- Closes the mouth of a lined, wound stator slot and keeps apart the two coils in it, which belong to different phases at 230 V.
- Distances are from the shaft axis. The liner's inner face is at 26.75 mm at the bottom of the slot.
- Toward the bore the liner's two flaps slope together, and leave a gap of about 1.75 mm at 17.5 mm.
- The coils start at 19.1 mm. Between them runs a free lane 1.7 mm wide, down to the bottom.
- The liner is 75 mm long. The piece slides in from one end after winding, and resin then fixes it.
- Winding temperature: up to 140 °C.
- Twelve slots a motor, 36,000 pieces a year.

Two jobs meet in one slot, and one T-shaped profile does both. As the section never changes, I have it extruded and saw it to 75 mm, the liner's length, so that the phases are parted right to the ends.

The head is 3.6 mm wide and tapers to fit against the flaps. It cannot drop through a 1.75 mm gap, so loose wire stays out of the bore. It is about 1.4 mm deep and ends short of the coils.

The blade is 1.5 mm thick in the 1.7 mm lane, 0.1 mm free on each side, so it slides past the wire without scraping the enamel. It reaches the liner at 26.75 mm and leaves no path round its foot.

PPSU stays stiff well above 140 °C, which a blade 7.5 mm deep and 1.5 mm thick needs.

The model, in build123d:

```python
"""Slot wedge. Its head shuts the slot's mouth against the liner's flaps, and its blade parts the two phases in the needle's lane."""

import math
from build123d import *

SHEET = 0.35
SHEETS = 200
TEETH, TOOTH_W, TOOTH_NECK, SLOT_BOTTOM = 12, 5, 18, 27
SLOT_MOUTH = 2
SLOT_MOUTH_AT = 17.3
LINER_T, LINER_CUFF = 0.25, 2.5
WEDGE_BLADE = 1.5
WEDGE_HEAD = 3.6
WEDGE_PLAY = 0.2
COIL_START = 19.1
STACK_L = SHEET * SHEETS
PITCH = 360 / TEETH


def flank(along, off):
    """A point beside the tooth that bounds a slot on +X: along the tooth, and off its middle."""
    half = math.radians(PITCH / 2)
    return (along * math.cos(half) + off * math.sin(half), along * math.sin(half) - off * math.cos(half))


def slot_wall(inset=0.0):
    """One side of a slot, from its mouth by the tooth's neck to its bottom corner; inset moves it into the slot."""
    half, off = math.radians(PITCH / 2), TOOTH_W / 2 + inset
    mouth, neck = Vector(SLOT_MOUTH_AT, SLOT_MOUTH / 2), Vector(flank(TOOTH_NECK, TOOTH_W / 2))
    off_tip, off_flank = (mouth - neck).normalized().rotate(Axis.Z, 90), Vector(flank(0, 1))
    mouth, neck = mouth + off_tip * inset, neck + (off_tip + off_flank) * (inset / (1 + off_tip.dot(off_flank)))
    return [(mouth.X, mouth.Y), (neck.X, neck.Y), flank((SLOT_BOTTOM - inset - off * math.sin(half)) / math.cos(half), off)]


def mirrored(points):
    return [*[(x, -y) for x, y in points], *points[::-1]]


LINER_L = STACK_L + 2 * LINER_CUFF


def wedge_section():
    (x, y), (neck_x, neck_y), _ = slot_wall(LINER_T)
    head, blade = WEDGE_HEAD / 2, WEDGE_BLADE / 2
    with BuildSketch() as section:
        Polygon(*mirrored([(x, y), (x + (neck_x - x) * (head - y) / (neck_y - y), head), (COIL_START - WEDGE_PLAY, head), (COIL_START + WEDGE_PLAY, blade),
                           (SLOT_BOTTOM - LINER_T, blade)]), align=None)
    return section.sketch


with BuildPart() as wedge:
    extrude(wedge_section(), amount=LINER_L)

result = wedge.part
```
